- Pivot for one end of the hydraulic cylinder that leans a drilling mast sideways. Both ends of the cylinder use the same pivot.
- The cylinder's eye is 34 mm wide with a 50 mm bore.
- It sits centrally between two fork plates, each 25 mm thick and bored 50 mm, with inner faces 35 mm apart.
- Load: 302 kN at relief pressure, square to the pivot's axis.
- The eye rocks slowly as the mast leans 30 degrees each way. The pivot must stay still in the fork.
- It works outdoors in mud, and a fitter must be able to take it out on site.
- Needed: 80 a year.

At 302 kN the pin is in double shear: 302,000/(2 × 1,952) = 77 MPa. Bending between eye and fork is harsher, about 267 MPa. That, and the rocking eye, call for hardened shaft steel.

Bar is sawn to 85 mm, flush with the fork's outer faces, and ground to 49.86 mm. The 0.14 mm of play lets it be pushed out by hand when the load is off. Small chamfers lead it through the three bores.

Both ends have two M10 threads, 25 mm apart, for a retaining cap. With two screws the cap cannot turn on the pin, so a stop against the cap holds the pin still as well. The threaded holes are 20 mm deep and end before the shear planes, which lie 25 mm in.

The model, in FreeCAD:

```python
"""Lean pin."""

import FreeCAD as App
import Part
from FreeCAD import Vector

PRESS = 0.06
PIN_PLAY = 0.08 + PRESS  # PRESS allows for pins in a bush, which closes when pressed in; in plain bores it all stays as play
FORK_GAP = 35
FORK_T = 25


def turned(*corners):
    """Revolves the corners (radius, z) about the z axis."""
    points = [Vector(r, 0, z) for r, z in corners]
    face = Part.Face(Part.makePolygon(points + points[:1]))
    return face.revolve(Vector(0, 0, 0), Vector(0, 0, 1), 360)


d = 50
grip = FORK_GAP + 2 * FORK_T
r = (d - PIN_PLAY) / 2

# The size and the places of a cap's screws. The main pins have two, so that a keeper on the cap's flat stops them turning.
screw = 10
points = [(-d / 4, 0), (d / 4, 0)]

pin = turned((0, 0), (r - 0.4, 0), (r, -0.8), (r, 0.8 - grip), (r - 0.4, -grip), (0, -grip))

bores = []
for x, y in points:
    bores.append(Part.makeCylinder(screw / 2, 2 * screw, Vector(x, y, 0), Vector(0, 0, -1)))
    bores.append(Part.makeCylinder(screw / 2, 2 * screw, Vector(x, y, -grip), Vector(0, 0, 1)))

result = pin.cut(bores)
Part.show(result)
```
